- Keeps the wires of a hoist motor's stator from working out of their slot and into the rotor.
- Datum: motor axis. The rotor's surface turns at a radius of 43.7 mm.
- Slot: opens toward the rotor through a gap 2 mm wide. Behind the gap, at a radius of 45.2 mm, it steps out to 3.4 mm wide. A 0.2 mm paper lining covers both sides.
- The lining is 101 mm long and stands 3 mm out of the core at each end; the wires need cover over all of it.
- Behind this part lie 126 tightly packed wires of 0.5 mm.
- 400 V supply; up to 140 °C; impregnated with resin after assembly.
- 48 slots a motor, 144,000 pieces a year.

A 0.5 mm wire passes easily through a 2 mm gap, and the rotor runs just beyond it. A flat strip across the inside of the gap stops that.

The strip is 3.0 mm wide, which just fits between the lined sides. It overlaps the steel step by 0.5 mm along each edge, so packed wires press it against the step and can't push it through. It sits at a radius of 45.2 mm, 1.5 mm clear of the rotor. Its length of 101 mm matches the lining, so no wire is bare at the core's ends.

It has to insulate and must not carry flux from tooth to tooth, so it is aramid paper, which also stands 140 °C. The strip bridges a gap where the lining lies against steel, so it is 0.5 mm thick instead of 0.2 mm: (0.5 / 0.2)³ = 16 times as stiff. A plain rectangle is cut in quantity on a steel-rule die.

CAD program (build123d, mm):

```python
"""Slot wedge, drawn flat round its own middle: X across the slot, Y along the motor's axis, Z away from the axis.
Z = 0 is the face toward the rotor, at a radius of 45.2."""

from math import pi
from build123d import *

CORE_FRONT = -92
CORE_BACK = -187
SLOTS = 48
TOOTH_W, SLOT_RADII = 2.5, (45.2, 59.2, 65)  # the slots at the bore, between the windings and at the yoke
LINER_T, WEDGE_T, LINER_OUT = 0.2, 0.5, 3  # the slots' insulation, and how far it stands out of the core
LINER_L = CORE_FRONT - CORE_BACK + 2 * LINER_OUT


def outline(*corners):
    """A polygon from corners (x, y), (x, y, radius) or (x, y, -chamfer)."""
    if sum(a[0] * b[1] - a[1] * b[0] for a, b in zip(corners, corners[1:] + corners[:1])) < 0:
        corners = corners[::-1]
    with BuildSketch() as shape:
        Polygon(*[c[:2] for c in corners], align=None)
        for x, y, size in (c for c in corners if len(c) == 3):
            (fillet if size > 0 else chamfer)(shape.vertices().sort_by_distance((x, y, 0))[0], abs(size))
    return shape.sketch


def window(x0, x1, y0, y1, radius=0):
    return outline(*[(x, y, radius) if radius else (x, y) for x, y in ((x0, y0), (x1, y0), (x1, y1), (x0, y1))])


def panel(width, height, radius=0, mid=(0, 0)):
    return window(mid[0] - width / 2, mid[0] + width / 2, mid[1] - height / 2, mid[1] + height / 2, radius)


def pad(sketch, start, end, draft=0, mode=Mode.ADD, on=Plane.XY):
    """Extrudes a sketch between two heights over a plane; with draft it narrows toward the end."""
    solid = Solid.extrude_taper(sketch.face(), (0, 0, abs(end - start)), draft) if draft else Solid.extrude(sketch.face(), (0, 0, abs(end - start)))
    add(on.offset(start) * (solid if end > start else solid.mirror(Plane.XY)), mode=mode)


def slot_side(radius, inset=0):
    """A point on a stator slot's side, or so far inside it."""
    return radius, pi * radius / SLOTS - TOOTH_W / 2 - inset


radius = SLOT_RADII[0]
thickness = WEDGE_T

with BuildPart() as part:
    pad(panel(2 * slot_side(radius, LINER_T)[1], LINER_L), 0, thickness)

result = part.part
```
